- Keeps a rover's upright battery from rattling, by pressing it against a flat plastic roof above.
- Battery: 24 g, 18.5 mm in diameter, nominally 36 mm long, but it may be 0.5 mm longer or shorter.
- Below it is a round cup, 18.9 mm across at its flat floor. The nominal gap from floor to battery is 2 mm.
- The push should be about 10 N at the nominal gap, and must not vanish with the shortest battery.
- Indoor use. The battery is changed rarely, from below.
- 10,000 a year.

The gap runs from 1.5 mm with the longest battery to 2.5 mm with the shortest, so the part has to be springy over a full millimetre. Closed-cell foam does that in one plain piece, where a metal spring would put metal against the cell.

At 3 mm thick it is squeezed by 1 mm nominally, and still by 0.5 mm under the shortest battery. Its diameter is the battery's own 18.5 mm, which spreads the push over the whole end and drops into the cup with 0.2 mm to spare all round. Over that area of 269 mm², 10 N is 37 kPa, which sets the grade of foam; the actual force is to be tested. That is about 40 times the battery's weight.

A flat disc can be cut from strip on a steel-rule die, with no mould.

CAD program (build123d, mm):

```python
"""Cell pad."""

from functools import cache
from build123d import *

CELL_D = 18.5
PAD_D = CELL_D
PAD_T = 3
UP = (Align.CENTER, Align.CENTER, Align.MIN)


@cache
def make_pad():
    """The foam disc under the cell, before it is squeezed."""
    with BuildPart() as pad:
        Cylinder(PAD_D / 2, PAD_T, align=UP)
    return pad.part


result = make_pad()
```
